This cloth covers the back of the left hand in a sensor glove and ties its other pieces together. Datum: the wrist's axis at x = 0, x toward the elbow, y toward the thumb, heights from the table.

- The hand's back is 38 mm high at x = -60, 44 at -20 and 49 at 22, and falls 10 to 14 mm toward its sides. The sides lie at y = -39 and 35 near the knuckles, and at ±29 at the wrist.
- A 12 mm band crosses the knuckles. Its front edge runs through (-64, -42), (-79, -19), (-86, 3), (-85, 21) and (-80, 37), as x, y. Panel and finger strips are both caught under it.
- Four finger strips lap 12 mm on the front edge and pull up to 2.7 N each.
- Straps round the palm are sewn to both sides.
- A sensor case sits on a 34 × 22 mm pad at (-41.5, 0) and must not wobble.
- A rear cloth, the yoke, joins at x = 25.5. Under that seam, from x = 22 back, lie the two leaves of a net tuck, which reach 1.5 mm above the arm.
- Sweat and frequent washing; 500 a year, in several sizes.

The panel must follow a hand that curves both ways, yet stay firm under a sensor case. I use nylon-faced neoprene, 1.5 mm thick: it gives with the hand, takes stitches and can be washed. It is cut flat and shaped on a former, so another size needs only another pattern and former.

The front edge repeats the knuckle line 3 mm behind the band's front, so the band hides it and 9 mm of panel lie beneath for the strips' seams. From there it runs 108 mm back, at the middle, to the straight seam at x = 25.5. Behind x = 6 it rises off the arm, to about 1.7 mm at the seam, and so clears the net tuck.

The sides reach up to 3.6 mm past the hand's own width and hang with it, which gives the straps a place to be sewn on. The width falls from about 78 mm behind the knuckles to 61 mm at the rear seam. The panel has no holes and no stitching of its own, since every row belongs to a piece that is sewn on it.

The part in build123d (millimetres):

```python
"""Back panel."""

import functools
import math
from collections import namedtuple
from build123d import *

ARM_END = 135
LIMB = [(-110, -38, 35, 19, 31, 2.4), (-82, -39, 34, 13, 35, 2.4), (-60, -39, 35, 7, 38, 2.5), (-40, -37, 34, 3, 41, 2.4), (-20, -33, 31, 3, 44, 2.3),
        (0, -29, 29, 10, 48, 2.2), (22, -29, 29, 9, 49, 2.3), (44, -32, 32, 8, 49.2, 2.6), (75, -33, 33, 8, 50, 2.6), (104, -33, 33, 8, 50, 2.6), (ARM_END, -34, 34, 6, 52, 2.4)]
NEOPRENE = 1.5
SEAM = 0.04  # between two layers; seams are zigzagged, so that they stretch
MARGIN = 1.6  # trimmed off a shaped cloth
STITCH_W = 0.7
STITCH_DEEP = 0.35
BACK = [(-110, -43, 37, 8, 5.2, 7), (-90, -43, 37, 8, 5.2, 7), (-78, -42, 37, 9, 5.5, 7), (-66, -41, 36, 10, 8.6, 10), (-53, -40, 35, 11, 10.5, 15), (-35, -38, 35, 12, 10.7, 15),
        (-18, -36, 34, 13, 10.2, 14), (6, -31, 31, 14, 7.2, 14), (27, -30, 31, 14, 6.8, 17), (44, -34, 34, 15, 8, 27), (60, -38, 38, 16, 8, 27)]
KNUCKLES = [(-50, -55), (-42, -64), (-19, -79), (3, -86), (21, -85), (37, -80), (50, -73)]  # y, x of the knuckle band's front edge
PANEL_SET = 3
YOKE_SEAM = 25.5
TUCK_ROOM = [(6, 0), (21, 1.7), (30, 1.7), (44, 1.45), (60, 1)]  # x, height of panel and yoke off the arm


def along(rows, x):
    """The columns of a table at x, on smooth curves through its rows."""
    k = min(max(sum(r[0] <= x for r in rows) - 1, 0), len(rows) - 2)
    before, a, b, after = rows[max(k - 1, 0)], rows[k], rows[k + 1], rows[min(k + 2, len(rows) - 1)]
    h = b[0] - a[0]
    t = min(max((x - a[0]) / h, 0), 1)
    values = []
    for i in range(1, len(a)):
        p, q = (b[i] - before[i]) / (b[0] - before[0]), (after[i] - a[i]) / (after[0] - a[0])
        inside = a[i] + (b[i] - a[i]) * t * t * (3 - 2 * t) + h * t * (1 - t) * (p * (1 - t) - q * t)
        values.append(inside + (x - a[0] - t * h) * (q if t else p))
    return values


def steps(a, b, count):
    return [a + (b - a) * k / count for k in range(count + 1)]


def ease(t):
    t = min(max(t, 0), 1)
    return t * t * (3 - 2 * t)


def over(height, t):
    """The surface that lies t above another, measured square to it."""
    @functools.cache
    def lifted(x, y):
        dx, dy = (height(x + 0.5, y) - height(x - 0.5, y)), (height(x, y + 0.5) - height(x, y - 0.5))
        return height(x, y) + t * math.sqrt(1 + dx * dx + dy * dy)
    return lifted


def seat(height, x, y, span=1):
    """The plane that touches a surface at (x, y)."""
    along_x = Vector(2 * span, 0, height(x + span, y) - height(x - span, y))
    along_y = Vector(0, 2 * span, height(x, y + span) - height(x, y - span))
    return Plane((x, y, height(x, y)), along_x, along_x.cross(along_y))


def sheet(height, outline):
    """A surface that reaches a little past a plan outline."""
    box = outline.bounding_box()
    xs = steps(box.min.X - MARGIN, box.max.X + MARGIN, max(round(box.size.X / 2), 8))
    ys = steps(box.min.Y - MARGIN, box.max.Y + MARGIN, max(round(box.size.Y / 1.5), 6))
    return Face.make_surface_from_array_of_points([[Vector(x, y, height(x, y)) for y in ys] for x in xs], tol=0.02, min_deg=3, max_deg=3)


def upright(outline):
    return Solid.extrude(outline.face().moved(Pos(0, 0, -200)), (0, 0, 400))


def cloth(height, outline, t):
    """Cloth that lies on a surface, trimmed straight down along its outline."""
    return (Solid.thicken(sheet(height, outline), t, normal_override=(0, 0, 1)) & upright(outline)).solids()[0]


def patch(*edges):
    """A plan outline from runs of points, each a smooth edge; straight edges join the runs."""
    with BuildSketch() as outline:
        with BuildLine():
            for run, following in zip(edges, edges[1:] + edges[:1]):
                Spline(*run) if len(run) > 2 else Line(*run)
                if math.dist(run[-1], following[0]) > 1e-6:
                    Line(run[-1], following[0])
        make_face()
    return outline.sketch


def stitching(height, run, wide, deep, pitch):
    """The furrow that a row of stitches draws into a surface."""
    path, sections = Edge.make_spline([Vector(*p) for p in run]), []
    for u in steps(0, 1, max(round(path.length / pitch), 2)):
        here = seat(height, (path @ u).X, (path @ u).Y)
        up, aside = here.z_dir * deep, here.z_dir.cross(path % u).normalized() * wide
        sections.append(Wire.make_polygon([here.origin - up, here.origin + up + aside, here.origin + up - aside]))
    return Solid.make_loft(sections)


Cloth = namedtuple("Cloth", "height outline t rows pitch", defaults=[(), 3])


@functools.cache
def skin(x, y):
    """Underside of the back panel: an arch across the hand that lies on its crown, and rises off the arm behind x = 6."""
    y0, y1, sag = along(BACK, x)[:3]
    u = (2 * y - y0 - y1) / (y1 - y0)
    return along(LIMB, x)[3] - SEAM + along(TUCK_ROOM, max(x, TUCK_ROOM[0][0]))[0] * ease((x - TUCK_ROOM[0][0]) / 8) - sag * (0.25 * u ** 2 + 0.75 * u ** 4)


def knuckle_x(y):
    return along(KNUCKLES, y)[0]


def edge_y(x, side, inset=0.0):
    return along(BACK, x)[side > 0] - side * inset


def corner(side, behind, inset=0.0):
    """Where an edge of the panel meets a line that runs behind the knuckle band's front."""
    y = edge_y(-70, side)
    for _ in range(8):
        y = edge_y(knuckle_x(y) + behind, side, inset)
    return knuckle_x(y) + behind, y


def across(behind, y0, y1):
    return [(knuckle_x(y) + behind, y) for y in steps(y0, y1, 10)]


def lengthwise(side, x0, x1, inset=0.0):
    return [(x, edge_y(x, side, inset)) for x in steps(x0, x1, max(round(abs(x1 - x0) / 8), 2))]


def back_panel_shape():
    a, b = corner(-1, PANEL_SET), corner(1, PANEL_SET)
    return Cloth(skin, patch(across(PANEL_SET, a[1], b[1]), lengthwise(1, b[0], YOKE_SEAM), lengthwise(-1, YOKE_SEAM, a[0])), NEOPRENE)


shape = back_panel_shape()

with BuildPart() as piece:
    add(cloth(shape.height, shape.outline, shape.t))
    for row in shape.rows:
        add(stitching(over(shape.height, shape.t), row, STITCH_W, STITCH_DEEP, shape.pitch), mode=Mode.SUBTRACT)

result = piece.part
```
